A robot's shoulder barrel is open at one end, where its motor is fitted and removed; this part closes that end to IP54. The barrel's milled face is a ring of Ø203 outside and Ø178 inside, with four M4 threads at 95.5 mm radius, 90° apart. A foam gasket 1.5 mm thick, with a slot 7.2 mm wide round each thread that is open to its outer edge, lies on it and must be squeezed to 1 mm, no more. The motor, on the barrel's axis, stands 55 mm out of the face: for the first 25 mm it is 129 mm square with corners cut to Ø161, and beyond that Ø117. Only splashes and the odd knock load the part. Yearly need: 1,000.

A light closed cup does this job, and at 1,000 a year I injection mould it in ABS with 2.5 mm walls. It is Ø202 at the rim and 70 mm deep, which leaves 12.5 mm beyond the end of the motor. The side leans in 2 mm over its first 60 mm, so it draws from the tool.

Screws through the crown would have to be over 70 mm long. Instead each M4 sits in a notch that runs down the side to a floor 3 mm above the casting, where a 10 mm screw is enough. The notches are open to the rim and to the top, so a two-plate tool forms them without slides. Their inner walls clear the motor's corners by about 8 mm.

Under each screw a foot stands on the metal. The rest of the rim is 1 mm higher, so the feet set the gasket's squeeze, as long as the screws don't crush the ABS. They are tightened to 0.5 N m: that gives about 625 N on the 23 mm² under each head, or 28 MPa, and ABS yields at about 40.

The model, in CadQuery:

```python
"""J2 cap."""

import cadquery as cq

TAPER = 0.02  # draft of straight walls, 1 in 50
CLEAR = {3: 3.4, 4: 4.5, 5: 5.5, 6: 6.6, 8: 9, 10: 11, 14: 15.5, 16: 17.5}  # ISO 273, medium
COVER_GASKET = (1.5, 1)
BARREL_R = 102
COVER_WALL = 2.5
COVER_SEAT = 3
COVER_FOOT = 6.8

CAP_R = BARREL_R - 1
LEVELS = [(0, 0), (60, 2), (67, 5), (70, 11)]  # (height, inset)
SCREW_R = BARREL_R - 6.5


def turned(levels):
    """The cap's disc through several (height, inset), solid to the axis."""
    profile = [(CAP_R - inset, z) for z, inset in levels]
    return (
        cq.Workplane("XZ")
        .polyline([(0, levels[0][0]), *profile, (0, levels[-1][0])])
        .close()
        .revolve(360, (0, 0, 0), (0, 1, 0))
    )


def oblong(half, z=0.0, inset=0.0):
    """A rectangle with round corners, from the screw out past the rim."""
    return (
        cq.Sketch()
        .rect(30 - 2 * inset, 2 * half - 2 * inset)
        .vertices()
        .fillet(half - 0.2 - inset)
        .moved(cq.Location((15 - half, 0, z)))
    )


def at_screws(body):
    """The same body at each of the four screws, turned toward the rim."""
    solid = body.val()
    return cq.Workplane("XY").polarArray(SCREW_R, 0, 360, 4).eachpoint(lambda loc: solid.moved(loc))


def notches(grow, floor):
    """The recess for each screw head, open toward the rim."""
    top, half = LEVELS[-1][0] + 1, 4.2 + grow
    slot = (
        cq.Workplane("XY")
        .placeSketch(oblong(half, floor), oblong(half, top, -TAPER * (top - floor)))
        .loft(ruled=True)
    )
    return at_screws(slot)


skin = turned(LEVELS).cut(notches(0, COVER_SEAT))

(_, rim), *shoulder, (top, crown) = LEVELS
room = turned([
    (-1, rim + COVER_WALL - 0.1),
    *[(z - 0.5 * COVER_WALL, inset + COVER_WALL) for z, inset in shoulder],
    (top - COVER_WALL, crown + 0.5 * COVER_WALL),
]).cut(notches(COVER_WALL, -2))

# Under each screw a foot stands on the casting, and sets the gasket's squeeze.
foot = cq.Workplane("XY", origin=(0, 0, -1)).placeSketch(oblong(COVER_FOOT / 2)).extrude(COVER_SEAT + 1)
gasket_room = cq.Workplane("XY").circle(CAP_R + 1).extrude(COVER_GASKET[1]).cut(at_screws(foot))

cover_holes = (
    cq.Workplane("XY", origin=(0, 0, -1))
    .polarArray(SCREW_R, 0, 360, 4)
    .circle(CLEAR[4] / 2)
    .extrude(COVER_SEAT + 2)
)

result = skin.cut(room).cut(gasket_room).cut(cover_holes)
```
